At the tip of an exhibit arm, this part joins the gripper's cylinder, its frame and its jaws. All positions are from its centre.

- **Above:** a cylinder body, 48 mm in diameter, with a 19.95 mm nose that passes down through your part and centres it. It has four M4 threads on a 36 mm circle, at 45° to the axes.
- **Above:** four posts, 8 mm in diameter with M5 threads, at (±42, ±45).
- **Below:** two jaw brackets, 6 mm thick, with M3 threads in their top edges at (±46.3, ±20).
- Two short M4 screws go in from above at (±24, -16).

The cylinder pulls the jaws shut with 240 N, and a hand may push your part with 150 N in any direction. Every gram here has to be lifted at one metre's reach. Children look at it closely, so no sharp edges. Three a year.

Weight at the end of the arm decides the material. As a 100 x 106 x 5 mm plate, 6061 aluminium weighs about 140 g; steel would weigh about 400.

The outline follows the fixings. It leaves 8 mm from each post's middle to both edges, and just covers the brackets' outer faces at 49.3 mm.

Stress is low. Each bracket takes 120 N about 22 mm outside the cylinder's rim, which bends the plate by 2.6 N m, or 6 MPa. A hand in the middle adds about 9 MPa.

The plate is laser cut, then drilled and reamed in a jig, because the jaws' position relative to the cylinder depends on these holes. The centre hole is reamed to 20 mm for the nose. Clearance holes are 5.5 mm for the posts, 4.5 for the cylinder and 3.4 for the brackets. The two M4 holes are tapped through.

Corners have a 2 mm radius, and tumbling takes off the sharp edges.

The model, in FreeCAD:

```python
"""Lower plate."""

import math
import FreeCAD as App
import Part
from FreeCAD import Vector

LEAD = 0.4
NOSE_D = 20
GRIP_L = 100
GRIP_W = 106
LOWER_T = 5
POSTS = (42, 45)
BODY_PCD = 36
LOWER_SCREWS = ((-24, -16), (24, -16))
BRACKET_T = 6
BRACKET_X = 43.3
BRACKET_SCREW = 20
DOWN = Vector(0, 0, -1)


def polar(radius, angle):
    return radius * math.cos(math.radians(angle)), radius * math.sin(math.radians(angle))


def ring_of(count, diameter, first=0):
    return [polar(diameter / 2, first + k * 360 / count) for k in range(count)]


def corners(x, y):
    return [(-x, -y), (x, -y), (x, y), (-x, y)]


def drill(at, d, depth, along=DOWN):
    return Part.makeCylinder(d / 2, depth, Vector(*at), along)


def ream(at, d, depth, along=DOWN):
    lead = Part.makeCone(d / 2 + LEAD, d / 2, LEAD, Vector(*at), along)
    return drill(at, d, depth, along).fuse(lead)


def tap(at, d, depth, along=DOWN):
    return drill(at, d, depth, along)


BODY_BOLTS, BRACKET_BOLTS = ring_of(4, BODY_PCD, 45), corners(BRACKET_X + BRACKET_T / 2, BRACKET_SCREW)
LOWER_PLATE_BORES = [
    ream((0, 0, LOWER_T), NOSE_D, LOWER_T),
    *[drill((*p, LOWER_T), d, LOWER_T) for d, spots in ((5.5, corners(*POSTS)), (4.5, BODY_BOLTS), (3.4, BRACKET_BOLTS)) for p in spots],
    *[tap((*p, LOWER_T), 4, LOWER_T) for p in LOWER_SCREWS],
]

part = Part.makeBox(GRIP_L, GRIP_W, LOWER_T, Vector(-GRIP_L / 2, -GRIP_W / 2, 0))
part = part.makeFillet(2, [e for e in part.Edges if e.BoundBox.ZLength > LOWER_T / 2])
for bore in LOWER_PLATE_BORES:
    part = part.cut(bore)

result = part.removeSplitter()
Part.show(result)
```
